A spraying drone keeps its electronics between two level plates. This part closes the front opening between them against splashes and lets warm air out.

Heights are from the lower plate's upper face, widths from the middle of the opening.

- The plates' facing sides are 40 mm apart; each plate is 1.5 mm thick.
- Each plate has two slots for this part, centred 28 mm left and right. A slot is 17.9 mm long and 2.3 mm wide, with round ends.
- Arm fittings leave 76 mm to each side of the middle, but only 62.5 mm at the one hinge nut, which is low on the right, seen from outside.
- Nothing may stand out above or below the plates.
- At least 120 mm² of air opening, all of it more than 25 mm up, and no opening over 5 mm high.
- It carries no flight load, and is dropped in before the upper plate closes.
- Outdoors, with crop chemical mist.
- 200 a year.

The panel only has to fill a gap and survive spray, so I rout it from 2 mm phenolic laminate, which is light and doesn't corrode. The 2 mm sheet stands in the 2.3 mm slots with 0.3 mm of play.

The plates themselves hold it. Four tabs, 16 mm wide, enter the slots, so no screws are needed. The body is 39.7 mm high and the height over the tabs is 42.7 mm, each 0.3 mm less than the plates allow. The upper plate therefore closes on its own supports, not on the panel.

A router leaves a round inside corner that would hold the shoulders off the plates. A 2.4 mm relief on both sides of each tab root removes it.

The body is 108 mm wide, clear of the arm fittings. Two slots of 20 × 4 mm give 153 mm² for air. They sit 12 mm above the panel's middle, about 32 mm up, where the warm air gathers.

A strip of closed-cell foam closes each end. Without it a gap stays open beside the panel over the full 40 mm of height, 8.5 mm wide at the hinge nut and 22 mm elsewhere, so spray gets in and the limits of 25 mm up and 5 mm high are missed. Each strip is 10 mm thick, 32 mm wide and 42 mm high, so the plates squeeze it by 2 mm. It is glued to the back, with 24 mm reaching past the end to press on the arm fitting.

The right-hand strip is slit midway through its thickness, 18 mm up from its lower edge. As the panel is dropped in, one half goes behind the hinge nut and the other in front of it.

The model, in FreeCAD, with the two foam strips drawn unsqueezed and in one solid with the panel:

```python
"""Front panel, drawn flat about its middle: y is up, and the lower plate's upper face lies at y = -19.85."""

import FreeCAD as App
import Part
from FreeCAD import Vector
import math

PLATE_T, FRAME_T = 2, 1.5  # of panels and brackets; of the top and bottom plate
PLATE_GAP = 40
PANEL_W = 108
TAB_W = 16
TAB_AT = 28
TAB_PLAY = 0.3
VENT = (20, 4)
VENT_AT = (33, 12)
SEAL = (32, 42, 10)  # a foam strip at each end, drawn unsqueezed
SEAL_REACH = 24  # past the panel's end, to press on the arm fitting
SEAL_SLIT = (0.5, 18)  # a knife cut: its width as drawn, and its height from the strip's lower edge


def line(a, b):
    return Part.LineSegment(Vector(*a), Vector(*b)).toShape()


def arc(a, b, c):
    return Part.Arc(Vector(*a), Vector(*b), Vector(*c)).toShape()


def make_side_panel():
    edge_y = (PLATE_GAP - TAB_PLAY) / 2
    tab_y = edge_y + FRAME_T
    w = TAB_W / 2
    r = 1.2  # reliefs, so that the shoulders seat
    c = 1  # tab corners
    m = c * (1 - math.sqrt(0.5))

    # upper edge from left to right, then down the right end
    edges = []
    start = (-PANEL_W / 2, edge_y)
    for x in (-TAB_AT, TAB_AT):
        left, right = x - w, x + w
        edges += [
            line(start, (left - 2 * r, edge_y)),
            arc((left - 2 * r, edge_y), (left - r, edge_y - r), (left, edge_y)),
            line((left, edge_y), (left, tab_y - c)),
            arc((left, tab_y - c), (left + m, tab_y - m), (left + c, tab_y)),
            line((left + c, tab_y), (right - c, tab_y)),
            arc((right - c, tab_y), (right - m, tab_y - m), (right, tab_y - c)),
            line((right, tab_y - c), (right, edge_y)),
            arc((right, edge_y), (right + r, edge_y - r), (right + 2 * r, edge_y)),
        ]
        start = (right + 2 * r, edge_y)
    edges.append(line(start, (PANEL_W / 2, edge_y)))
    edges.append(line((PANEL_W / 2, edge_y), (PANEL_W / 2, -edge_y)))

    # the other half is the same, turned half round
    edges += [e.rotated(Vector(0, 0, 0), Vector(0, 0, 1), 180) for e in edges]
    return Part.Face(Part.Wire(edges)).extrude(Vector(0, 0, PLATE_T))


def make_vent(x, y):
    r = VENT[1] / 2
    s = VENT[0] / 2 - r
    outline = Part.Wire([
        line((x - s, y - r), (x + s, y - r)),
        arc((x + s, y - r), (x + s + r, y), (x + s, y + r)),
        line((x + s, y + r), (x - s, y + r)),
        arc((x - s, y + r), (x - s - r, y), (x - s, y - r)),
    ])
    return Part.Face(outline).extrude(Vector(0, 0, PLATE_T))


panel = make_side_panel()
panel = panel.cut([make_vent(x, VENT_AT[1]) for x in (-VENT_AT[0], VENT_AT[0])])

# closed-cell foam, glued to the panel's back
seal_x = PANEL_W / 2 + SEAL_REACH - SEAL[0] / 2
seals = [
    Part.makeBox(*SEAL, Vector(x - SEAL[0] / 2, -SEAL[1] / 2, -SEAL[2]))
    for x in (-seal_x, seal_x)
]
panel = panel.fuse(seals).removeSplitter()

# lets the right-hand strip down over the hinge nut
slit = Part.makeBox(
    SEAL_REACH, SEAL_SLIT[1], SEAL_SLIT[0],
    Vector(PANEL_W / 2, -SEAL[1] / 2, -SEAL[2] / 2 - SEAL_SLIT[0] / 2),
)
panel = panel.cut(slit)

result = panel
Part.show(result)
```
